The rover's battery and switchgear sit on one removable carrier across two frame beams. Datum: midway between the beams, on the rover's centreline; x forward, y to the left.

- Beams: 20 mm wide, at x = ±85, with M5 bolts at y = −115 and 240. Posts at the front beam's ends limit y to ±255.
- Battery: 140 × 90 mm, 1.6 kg, at (0, −15). Two 20 mm straps at x = ±38 hold it down. Blocks at x = ±76.5 hold it fore and aft, each with two M4 screws from below, at y = −40 and 10.
- Devices on M4 feet: fuse block (0, 95), feet 142 apart along x, body 130 × 76; fuse holder (−7, 146), 42 along x; contactor (−43, 192) and charger (30, 192), 72 along y.

Bumps reach 5 g. Weight matters. Two a year.

All devices stand on one level, so a flat plate does: 6061-T6, 3 mm thick, 190 × 375 mm, cut by laser with all its holes. It rests on both beams. At 5 g the battery's 78 N over 170 mm bends a strip 90 mm wide with 1.7 N m, 12 MPa.

Four slots, 20.2 × 4 mm, lie against the battery's long sides, so each strap pulls straight down and wraps the metal between its two slots.

The blocks' screws come up partly over the beams. Their holes are therefore countersunk from below, or the heads would hold the tray off its seat.

Two windows save about 90 g: one beside the battery, and one under the fuse block that leaves 10 mm of support all round. The long cut edges are broken on the mill. The straps turn under the tray on the slots' lower edges next to the battery. Left sharp from the laser, these would chafe the straps, so all four are rounded to 0.5 mm with a needle file.

The model, in CadQuery:

```python
"""Tray. Its x counts from a point 95 mm behind the brief's datum; z = 0 is its underside."""

import cadquery as cq

THIN = 3.04
CLEAR = {3: 3.4, 4: 4.5, 5: 5.5, 6: 6.4, 8: 8.4}
SUNK_HEAD = 2.24  # ISO 10642, times the thread
TUBE = 20
MID_BEAM_X = 10
DECK_BEAM_X = 180
BEAM_HOLES = (-240, -115, 115, 240)
TRAY_Y = (-125, 250)
TRAY_BOLTS = [(x, y) for x in (MID_BEAM_X, DECK_BEAM_X) for y in (BEAM_HOLES[1], BEAM_HOLES[3])]
BAY_X = (MID_BEAM_X + DECK_BEAM_X) / 2
BATTERY, BATTERY_Y, STRAP, STRAPS_X = (140, 90, 70), -15, (20, 1.5), (BAY_X - 38, BAY_X + 38)
LIP, LIP_SCREWS = (12, 70), [(0, -25), (0, 25)]  # lips keep the pack fore and aft
LIPS = [(BAY_X + way * (BATTERY[0] + LIP[0] + 1) / 2, BATTERY_Y) for way in (-1, 1)]
FUSE_BLOCK_AT = (BAY_X, 95)
FUSE_HOLDER_AT = (88, 146)
CONTACTOR_AT = (52, 192)
CHARGER_AT = (125, 192)
FOOT_SPAN = 72
FUSE_SPAN = 142
HOLDER_SPAN = 42
TRAY_SCREWS = [*((x + d * span / 2, y) for (x, y), span in ((FUSE_BLOCK_AT, FUSE_SPAN), (FUSE_HOLDER_AT, HOLDER_SPAN)) for d in (-1, 1)),
               *((x, y + d * FOOT_SPAN / 2) for x, y in (CONTACTOR_AT, CHARGER_AT) for d in (-1, 1))]


def rounded_plate(at, length, width, radius):
    return cq.Workplane("XY").center(*at).rect(length, width).extrude(THIN).edges("|Z").fillet(radius)


TRAY_LIP_SCREWS = [(x + a, y + b) for x, y in LIPS for a, b in LIP_SCREWS]

tray = (
    rounded_plate((BAY_X, sum(TRAY_Y) / 2), DECK_BEAM_X - MID_BEAM_X + TUBE, TRAY_Y[1] - TRAY_Y[0], 5)
    .cut(rounded_plate((BAY_X, TRAY_Y[0] + 32), 130, 38, 8))
    .cut(rounded_plate(FUSE_BLOCK_AT, 110, 56, 8))
)

# the strap wraps the bridge between two slots
tray = (
    tray.faces(">Z").workplane(origin=(0, 0, 0))
    .pushPoints([(x, BATTERY_Y + way * (BATTERY[1] / 2 + 2)) for x in STRAPS_X for way in (-1, 1)])
    .rect(STRAP[0] + 0.2, 4)
    .cutThruAll()
)

# the straps turn on these four
tray = (
    tray.faces("<Z").edges("|X")
    .edges(cq.selectors.BoxSelector(
        (0, BATTERY_Y - BATTERY[1] / 2 - 1, -1),
        (DECK_BEAM_X + TUBE / 2, BATTERY_Y + BATTERY[1] / 2 + 1, 1),
    ))
    .fillet(0.5)
)

tray = (
    tray.faces(">Z").workplane(origin=(0, 0, 0))
    .pushPoints(TRAY_BOLTS).hole(CLEAR[5])
    .pushPoints(TRAY_SCREWS).hole(CLEAR[4])
)

# seen from below, y runs the other way
tray = (
    tray.faces("<Z").workplane(origin=(0, 0, 0))
    .pushPoints([(x, -y) for x, y in TRAY_LIP_SCREWS])
    .cskHole(CLEAR[4], SUNK_HEAD * 4, 90)
)

result = tray
```
